On the tail of an underwater glider, one piece must hold both the upper fin and the aerial's mast. Take x forward from the fin's trailing edge and z up from the hull's axis. It stands on a 30 mm wide bar whose top is at z = 36 and whose end is at x = 18. Four M5 bolts come up through this bar at x = 33 and 153, 9.5 mm either side of the middle.

The fin is 5 mm thick, with its root at z = 148, 169 mm long there, and its leading edge swept 12°; its tang is 40 mm deep, from x = 15 to 155. The mast, 28 mm across, lies at z = 78 and ends at x = 134, and its cable runs on forward. The tail's skin leaves an opening 89 mm wide, which narrows behind x = 30 to 70 mm at x = 0; where it is under 86 mm wide, its edges lie below z = 32. Loads are 150 N sideways on the fin at z = 220, and 100 N upward on the mast 870 mm behind the trailing edge. It floods with sea water; 20 are needed a year.

Fin, mast and bolts meet here at three levels inside one smooth shape. That is a hollow body with inner webs, so I print it in PA12 powder, which needs no mould and no supports.

The shell is 3 mm thick and open below, 86 mm wide, and its shoulders sweep up into the fin. It ends at z = 33, so it passes 1 mm over the skin's edges where the opening is narrower. Inside, a sleeve with a 3.85 mm wall grips the mast over 134 mm, and a 14 mm hole lets the cable through. An 11 mm web above it holds the fin's tang in a 5.3 mm slot; both are glued.

Two feet straddle the bar and take threaded inserts. The mast's load tips the socket about its front foot: 100 × 1,030/127 = 811 N on two aft bolts. The fin's load is worse: 150 × 184/24.5 = 1,130 N on two bolts, about 560 N each. A pull test must confirm the inserts.

Two 5 mm holes high in the aft face let air out. Fine grooves run along each side.

The model, in FreeCAD:

```python
"""Antenna socket. Here x runs aft from the fin's trailing edge, so the brief's x = 33 is -33; z is up from the hull's axis.
Names in _X and _END are stations aft of the glider's nose. The spine is the bar, and the rod is the mast."""

import math
import FreeCAD as App
import Part
from FreeCAD import Vector


def grid(across, high, about=(0, 0)):
    return [(about[0] + u * across / 2, about[1] + v * high / 2) for u in (-1, 1) for v in (-1, 1)]


AXIS = 250  # the fin's tip over the hull's axis: half the fins' span
HULL_R = 120
FIN_END, FIN_TIP, FIN_SWEEP, FIN_T = 2950, 147, 12, 5
SOCKET_HALF, SOCKET_FOOT, SOCKET_TOP, SOCKET_BLEND, SOCKET_WALL = 43, 33, 148, (17, 124), 3
TANG_X, TANG_L, TANG_H = 2865, 140, 40  # the upper fin's tang
ANTENNA_Z = 78
ROD_D = 28
ROD_X = 2816
SOCKET_SEAMS, SEAM_W = [(SOCKET_HALF, ANTENNA_Z), SOCKET_BLEND], 1.6  # fine grooves along each side, under and over its round shoulder
SPINE_END = 2932
SPINE_W = 30
SPINE_Z = 21
SPINE_TOP = SPINE_Z + SPINE_W / 2
FOOT_X = 2857
TAIL_BOLTS = grid(120, 19, (FOOT_X, 0))
FORWARD = Vector(-1, 0, 0)


def shifted(points, by):
    return [(u + by[0], v + by[1]) for u, v in points]


def leading_edge(height):
    """A fin's leading edge ahead of its trailing edge, at a height from the hull's axis."""
    return -FIN_TIP - (AXIS - height) * math.tan(math.radians(FIN_SWEEP))


def tangent_arc(start, end, tangent):
    """An arc from start to end that leaves start along the tangent."""
    chord = end - start
    along = Vector(chord).normalize()
    lean = (Vector(tangent).normalize() + along).normalize()
    middle = start + lean * (chord.Length / 2 / lean.dot(along))
    return Part.Arc(start, middle, end).toShape()


def socket_section(wall):
    """Upright sides and round shoulders that sweep up into the fin; with a wall, the flooded room inside.
    This is the half on +y."""
    x = -2 * FIN_TIP
    half = SOCKET_HALF - wall
    foot = Vector(x, 0, SOCKET_FOOT - wall)
    shoulder = Vector(x, half, ANTENNA_Z)
    end = Vector(x, SOCKET_BLEND[0] - wall / 2, SOCKET_BLEND[1] - wall)
    edges = Part.makePolygon([foot, Vector(x, half, SOCKET_FOOT - wall), shoulder]).Edges
    edge = tangent_arc(shoulder, end, Vector(0, 0, 1))
    edges.append(edge)
    if not wall:
        blend, end = end, Vector(x, FIN_T / 2 + 1.5, SOCKET_TOP)
        edges.append(tangent_arc(blend, end, edge.tangentAt(edge.LastParameter)))
    edges += Part.makePolygon([end, Vector(x, 0, end.z), foot]).Edges
    return Part.Face(Part.Wire(edges))


def socket_body(wall):
    half = socket_section(wall).extrude(Vector(4 * FIN_TIP, 0, 0))
    body = half.fuse(half.mirror(Vector(0, 0, 0), Vector(0, 1, 0))).removeSplitter()
    outline = [(-wall, 0), (-wall, AXIS), (leading_edge(AXIS) + wall, AXIS), (leading_edge(0) + wall, 0), (-wall, 0)]
    fin = Part.Face(Part.makePolygon([Vector(x, -HULL_R, z) for x, z in outline]))
    return body.common(fin.extrude(Vector(0, 2 * HULL_R, 0)))


depth, bolts = FIN_END - ROD_X, shifted(TAIL_BOLTS, (-FIN_END, 0))
socket = socket_body(0).cut(socket_body(SOCKET_WALL))

# the rod's sleeve and the fin's web
web_t = FIN_T + 2 * SOCKET_WALL
added = [
    Part.makeCylinder(ROD_D / 2 + 4, 165, Vector(-1, 0, ANTENNA_Z), FORWARD),
    Part.makeBox(165, web_t, SOCKET_BLEND[1] - ANTENNA_Z, Vector(-166, -web_t / 2, ANTENNA_Z)),
]
# two feet straddle the spine
foot_w = SPINE_W + 8
for x in sorted({x for x, _ in bolts}):
    added.append(Part.makeBox(14, foot_w, ANTENNA_Z - SOCKET_FOOT, Vector(x - 7, -foot_w / 2, SOCKET_FOOT)))
for shape in added:
    socket = socket.fuse(shape)
socket = socket.removeSplitter()

# the spine's slot and its bolts
slot_w = SPINE_W + 0.6
cuts = [Part.makeBox(2 * FIN_TIP, slot_w, 10,
                     Vector(SPINE_END - FIN_END + 1 - 2 * FIN_TIP, -slot_w / 2, SPINE_TOP - 10))]
cuts += [Part.makeCylinder(6 / 2, 13, Vector(x, y, SPINE_TOP)) for x, y in bolts]

# the rod's countersunk bore and the hole ahead of it
mouth, sink_r = Vector(0, 0, ANTENNA_Z), ROD_D / 2 + 0.8
cuts += [
    Part.makeCylinder(ROD_D / 2 + 0.15, depth, mouth, FORWARD),
    Part.makeCone(sink_r, 0, sink_r, mouth, FORWARD),
    Part.makeCylinder(7, 2 * FIN_TIP, mouth, FORWARD),
]

# the tang's slot
tang_l, tang_t, tang_h = TANG_L + 7, FIN_T + 0.3, TANG_H + 0.5
cuts.append(Part.makeBox(tang_l, tang_t, tang_h,
                         Vector(TANG_X - FIN_END - tang_l / 2, -tang_t / 2, SOCKET_TOP - tang_h)))

for side in (-1, 1):
    for y, z in SOCKET_SEAMS:
        cuts.append(Part.makeCylinder(SEAM_W / 2, 4 * FIN_TIP, Vector(2 * FIN_TIP, side * y, z), FORWARD))

# air vents
cuts += [Part.makeCylinder(2.5, 5, Vector(0, y, SOCKET_BLEND[1] - 7), FORWARD) for y in (-11, 11)]

for shape in cuts:
    socket = socket.cut(shape)

result = socket.removeSplitter()
Part.show(result)
```
